- Gives a robotic mower's drive wheel its grip on wet grass.
- Wheel rim: PP-GF30, 26 mm wide, 193.4 mm across at the outer face and 194 mm at the inner one.
- Rolling radius: 105.5 mm from the axle, since the height of cut is measured from it.
- The charging station's plate has grip ribs 20.7 mm apart, 3.4 mm wide and 2.2 mm high. The tread should mesh with them.
- Carries up to 41 N. The motor's peak of 4.5 N m gives 43 N at the tread, both ways.
- Must not creep round or come off the rim.
- Outdoors, with soil, grass juice and sun.
- 120,000 a year.

A separate rubber ring could creep on a smooth rim, so I inject TPE straight onto the finished wheel. The bond covers the whole rim, about 15,800 mm², and the peak torque barely loads it. The wheel also keeps the tyre from shrinking.

The rolling radius and the plate's rib pitch settle the tread: 2π x 105.5 / 20.7 = 32 lugs. Each stands 4.5 mm above a 4 mm band, more than the 2.2 mm ribs, so it reaches down between them.

A lug is 21 mm long across the wheel and about 4.5 mm thick. If one lug takes the full 43 N at its tip, its root sees roughly 3 MPa, which TPE bears. Its sides lean 4°, and it is thickest in the middle, where the mould parts. The band's outer edges are rounded by 2 mm.

The part in FreeCAD (millimetres):

```python
"""Tyre."""

import math
import FreeCAD as App
import Part
from FreeCAD import Vector

SIDES = (-1, 1)
WHEEL_R, TYRE_R, RIM_R, WHEEL_W = 105.5, 101, 97, 26
LUGS = 32


def lug_outline(x, inset=0):
    """The closed outline of a lug at x, with all its sides moved in by inset."""
    height = 10.5 - inset
    middle = 2.4 - inset * math.hypot(10.5, 0.3) / 10.5
    end = middle - 0.3 * height / 10.5
    points = [Vector(x, s * w, -WHEEL_W / 2 + s * z) for s in SIDES for w, z in ((end, -height), (middle, 0), (end, height))]
    return Part.makePolygon(points + points[:1])


def make_tyre():
    points = [Vector(x, 0, z) for x, z in ((RIM_R - 0.3, 0), (TYRE_R - 0.2, 0), (TYRE_R, -WHEEL_W / 2), (TYRE_R - 0.2, -WHEEL_W), (RIM_R, -WHEEL_W))]
    section = Part.Face(Part.makePolygon(points + points[:1]))
    tyre = section.revolve(Vector(0, 0, 0), Vector(0, 0, 1), 360)
    shoulders = [
        e for e in tyre.Edges
        if isinstance(e.Curve, Part.Circle) and e.Curve.Radius > RIM_R + 1 and abs(e.Curve.Center.z + WHEEL_W / 2) > 1
    ]
    tyre = tyre.makeFillet(2, shoulders)

    inset = (WHEEL_R - (TYRE_R - 1)) * math.tan(math.radians(4))
    lug = Part.makeLoft([lug_outline(TYRE_R - 1), lug_outline(WHEEL_R, inset)], True, True)
    lugs = [lug.rotated(Vector(0, 0, 0), Vector(0, 0, 1), k * 360 / LUGS) for k in range(LUGS)]
    return tyre.fuse(lugs).removeSplitter()


result = make_tyre()
Part.show(result)
```
